A power strip with six outlets needs its underside closed. Heights are from the table; x and y from the strip's middle.

- The upper shell ends at z = 14, outline 341 × 47 mm, R8.5 corners. Its edge is a 1 mm skirt with a rebate behind it up to z = 15.2.
- Shell bosses end at z = 20, at (±162, ±15.5), (-76, 6.5) and (59, 6.5). Screws are 2.9 × 13 mm with 5.5 mm heads; fingers must not reach them, nor may they come near the live bars.
- Outlets stand at 45 mm pitch from x = -143.5. Brass jaws run sideways from each pin: line from (9.5, 0) toward +y, neutral from (-9.5, 0) toward -y, earth from (0, -5) toward -y. Their undersides lie at z = 5.9, 5.9 and 10.9 and may sink by 0.5 mm at most when a plug is pushed in. Pins are 4 mm thick and end at z = 3.5. Each bar's spine runs lengthwise, 14 mm from its pins' axes on the side of the jaws; the spines' lower edges lie at z = 2.4, 2.4 and 7.4.
- The carrier over the bars leaves an opening of 9.8 mm diameter on each boss's axis. Its pockets round the jaws are 7.8 mm wide and reach down to z = 5.1, for earth to 10.1.
- A cord sleeve with a 9.5 mm neck leaves at x = 170.5, z = 14.
- 125 °C ball pressure, flame resistant.

PC V0 meets the heat and flame demands, and one straight-pull injection mould makes the whole tray. The floor is 2 mm thick and the side walls 2.2 mm at the rim, where a 1 mm lip enters the shell's rebate with 0.2 mm of play at the side. Upward it has 0.2 mm too, as it ends at z = 15: a lip that filled the rebate to z = 15.2 would, if moulded slightly tall, hold the towers off the shell's bosses. The lip is left open at the cord sleeve.

Six towers rise to z = 20 and meet the shell's bosses face to face. Their 6.6 mm bores take the screw heads, which end up more than 15 mm above the underside, out of a finger's reach. The tower walls also stand between screws and bars. Ribs tie the corner towers to the side walls.

Under every pair of jaws stand two ribs, 1.3 mm thick and 0.2 mm short of the brass, so they carry it as soon as a plug pushes it down. They sit 3.5 and 7 mm from the pin's axis; the nearer one clears the pin by 0.85 mm.

The model, in FreeCAD:

```python
"""Base."""

import math

import FreeCAD as App
import Part
from FreeCAD import Vector

PIN_SPACING = 19
EARTH_OFFSET = 5
POLE_X = PIN_SPACING / 2
LIVE_HOLES = [(POLE_X, 0), (-POLE_X, 0)]  # line, neutral
EARTH_HOLE = (0, -EARTH_OFFSET)
LENGTH = 341
WIDTH = 47
CORNER_R = 8.5
SEAM_Z = 14
SEAM_GAP = 0.2
BOTTOM_R = 4
SOCKETS, PITCH, FIRST_X = 6, 45, -143.5
SOCKET_X = [FIRST_X + i * PITCH for i in range(SOCKETS)]
GAP_X = [x + PITCH / 2 for x in SOCKET_X[:-1]]
WALL = 2
RIB = 1.3
DRAFT = 1
RIB_DRAFT = 0.5
PLAY = 0.2
SKIRT, BASE_WALL, LIP_HEIGHT = 1, 2.2, 1.2  # stepped rim
RIM_Z = SEAM_Z - SEAM_GAP
FLOOR_Z = WALL
CLEAR_D = 3.4
END_SCREW_X, END_SCREW_Y, MID_SCREW_Y = 162, 15.5, 6.5
TOWER_Z, TOWER_D, TOWER_BORE, TIE_LENGTH = 20, 9.2, 6.6, 6.2
END_SCREWS = [(x, y) for x in (-END_SCREW_X, END_SCREW_X) for y in (END_SCREW_Y, -END_SCREW_Y)]
CASE_SCREWS = [*END_SCREWS, (GAP_X[1], MID_SCREW_Y), (GAP_X[4], MID_SCREW_Y)]
DECK_Z = 12.5
DECK = 1.2
DECK_UNDER_Z = DECK_Z - DECK
SPINE_HEIGHT = 2.7
SLIT = 0.8
JAW_HEIGHT = 5.2
EARTH_LEAD = 5
RESTS_AT, REST_WIDTH = (3.5, 7), 6.6  # the base's ribs under the jaws, from the pin
JAW_FOOT = SPINE_HEIGHT + SLIT
BAR_HEIGHT = JAW_FOOT + JAW_HEIGHT
BAR_Z = DECK_UNDER_Z - PLAY - BAR_HEIGHT
# x and y of the hole that it serves, the height of its lower edge, the side on which its spine runs
BARS = [
    (*LIVE_HOLES[0], BAR_Z, 1),
    (*LIVE_HOLES[1], BAR_Z, -1),
    (*EARTH_HOLE, BAR_Z + EARTH_LEAD, -1),
]
NECK_D = 9.5


def housing_outline(inset, z):
    x, y = LENGTH / 2 - CORNER_R, WIDTH / 2 - CORNER_R
    corners = [(x, y, 0), (-x, y, 90), (-x, -y, 180), (x, -y, 270)]
    arcs = [
        Part.makeCircle(CORNER_R - inset, Vector(cx, cy, z), Vector(0, 0, 1), start, start + 90)
        for cx, cy, start in corners
    ]
    edges = []
    for arc, following in zip(arcs, arcs[1:] + arcs[:1]):
        edges += [arc, Part.makeLine(arc.Vertexes[-1].Point, following.Vertexes[0].Point)]
    return Part.Wire(edges)


def housing_block(inset, bottom_z, bottom_r):
    """From the rim down, narrowing by the draft, with a rounded bottom."""
    narrowing = (RIM_Z - bottom_z) * math.tan(math.radians(DRAFT))
    block = Part.makeLoft(
        [housing_outline(inset + narrowing, bottom_z), housing_outline(inset, RIM_Z)], True, True
    )
    bottom_edges = [edge for edge in block.Edges if edge.BoundBox.ZMax < bottom_z + 0.1]
    return block.makeFillet(bottom_r, bottom_edges)


def rim_block(inset, height):
    return Part.Face(housing_outline(inset, RIM_Z)).extrude(Vector(0, 0, height))


def drafted_rib(x, y, z, size_x, size_y, height):
    d = height * math.tan(math.radians(RIB_DRAFT))
    a, b = size_x / 2, size_y / 2
    rib = Part.makeWedge(-a, 0, -b, -b + d, -a + d, a, height, b, b - d, a - d)
    rib.Placement = App.Placement(Vector(x, y, z), App.Rotation(Vector(1, 0, 0), 90))
    return rib


def drafted_pin(x, y, z, diameter, height):
    r = diameter / 2
    return Part.makeCone(r, r - height * math.tan(math.radians(RIB_DRAFT)), height, Vector(x, y, z))


def tie_ribs():
    """From each corner tower into the side wall."""
    tie_y = END_SCREW_Y + TIE_LENGTH / 2
    return [
        drafted_rib(x, y, WALL, RIB, TIE_LENGTH, RIM_Z - 2 * WALL)
        for x in (-END_SCREW_X, END_SCREW_X)
        for y in (-tie_y, tie_y)
    ]


def cord_hole():
    return Part.makeCylinder(
        NECK_D / 2, 3 * WALL, Vector(LENGTH / 2 - 1.5 * WALL, 0, SEAM_Z), Vector(1, 0, 0)
    )


base = housing_block(0, 0, BOTTOM_R)
base = base.cut(housing_block(BASE_WALL, WALL, BOTTOM_R - WALL))

# lip, open at the cord sleeve
lip_rise = SEAM_GAP + LIP_HEIGHT - PLAY  # short of the rebate's end, so that the towers meet the bosses first
lip_opening = NECK_D + 2 * PLAY
lip = (
    rim_block(SKIRT + PLAY, lip_rise)
    .cut(rim_block(BASE_WALL, lip_rise))
    .cut(
        Part.makeBox(
            3 * WALL, lip_opening, lip_rise, Vector(LENGTH / 2 - 1.5 * WALL, -lip_opening / 2, RIM_Z)
        )
    )
)
base = base.fuse(lip).cut(cord_hole())

# Towers that sink the screws out of reach and wall them off from the bars
towers = [drafted_pin(x, y, WALL, TOWER_D, TOWER_Z - WALL) for x, y in CASE_SCREWS]
base = base.multiFuse(towers + tie_ribs())
for x, y in CASE_SCREWS:
    base = base.cut(drafted_pin(x, y, 0, TOWER_BORE, TOWER_Z - WALL))
    base = base.cut(Part.makeCylinder(CLEAR_D / 2, WALL, Vector(x, y, TOWER_Z - WALL)))

# Ribs take a plug's thrust and keep the jaws off the outer wall; the earth's also screen the neutral's spine from its hole
rests = []
for x, y, z, side in BARS:
    rests += [
        drafted_rib(socket_x + x, y + side * at, FLOOR_Z, REST_WIDTH, RIB, z + JAW_FOOT - PLAY - FLOOR_Z)
        for socket_x in SOCKET_X
        for at in RESTS_AT
    ]
base = base.multiFuse(rests)

result = base.removeSplitter()
Part.show(result)
```
